Three 10 kV bars cross an earthed steel partition between a switch cell and a transformer bay. Each needs an insulating sleeve.

- Datum: the partition's face on the transformer side. The sheet is 1.52 mm thick, with a 110 mm hole.
- A metal flange ring, 96 mm bore and 28 high, is screwed to that face. It is slipped over the sleeve from the transformer end and cemented on, with a gap of 2 mm.
- Bar: 30 × 4.76 mm, centred at both ends by metal discs, 44 across and 4.76 thick, cemented flush with the ends.
- Impulse level 75 kV: at least 120 mm of air and 180 mm of surface from live metal to earth.
- A 10 kA fault pushes the bar sideways with about 250 N.
- Air from −40 °C to about 20 K over a +40 °C day; dust and condensation.
- Three to a kiosk, 600 a year.

The flange decides most of this shape. It stands 28 mm high and is earthed, so the air distance counts from its top. With the sleeve ending 160 mm from the partition, 160 − 28 = 132 mm remain, 12 more than needed. The other half is as long, which makes 320 mm in all.

Glazed porcelain bears damp and dust, and a round body can be turned before firing.

The flange must pass over one end, so nothing there exceeds the 92 mm of the middle part. The three ribs on each half have that diameter too, on a 64 mm core. They bring the surface path on the flange side to about 200 mm.

A collar of 104 mm, just behind the datum, gives the flange a seat while the cement sets. It still passes the 110 mm hole.

The bore is 36 mm, for a bar 30 wide. A recess of 48 mm in each end takes the disc with 2 mm of cement round it.

The model, in build123d:

```python
"""Wall bushing. The flange is passed over the sheds at +z, sits on the collar, and is cemented there."""

from build123d import *

PLATE = 4.76
CEMENT = 2  # the gap round metal that is cemented to porcelain; the cement in it is left out
WALL_BUSHING_HALF = 160
WALL_BODY_D, WALL_COLLAR_D, WALL_DISC_D = 92, 104, 44


def outline(plane, points):
    """A polygon; a third number rounds that corner."""
    with BuildSketch(plane) as shape:
        Polygon(*[p[:2] for p in points], align=None)
        for p in points:
            if len(p) > 2:
                fillet(shape.vertices().sort_by_distance((*p[:2], 0))[0], p[2])
    return shape.sketch


def mirrored(points):
    """A line that is symmetric about the second axis, from its right half, given from the middle outward."""
    return [(-p[0], *p[1:]) for p in points[::-1]] + points


def turned(points):
    """Revolves a profile of radii and heights about z."""
    revolve(outline(Plane.XZ, points), Axis.Z)


def sheds(core, rim, heights, thick):
    """Rounded ribs for the profile of an insulator."""
    return [p for z in heights for p in ((core, z - thick / 2, 3), (rim, z - thick / 2, thick / 3),
                                         (rim, z + thick / 4, thick / 3), (core, z + thick * 0.75, 3))]


def swapped(points):
    return [(p[1], p[0], *p[2:]) for p in points]


end, body, collar, recess = WALL_BUSHING_HALF, WALL_BODY_D / 2, WALL_COLLAR_D / 2, WALL_DISC_D / 2 + CEMENT
half = [(body, 34, 4), (32, 44, 4), *sheds(32, body, (70, 100, 130), 12), (32, end, 3), (recess, end), (recess, end - PLATE), (18, end - PLATE)]
with BuildPart() as part:
    turned(swapped(mirrored(swapped(half))))
    turned([(body, 0), (body, -18), (collar, -12, 2), (collar, 0)])

result = part.part
```
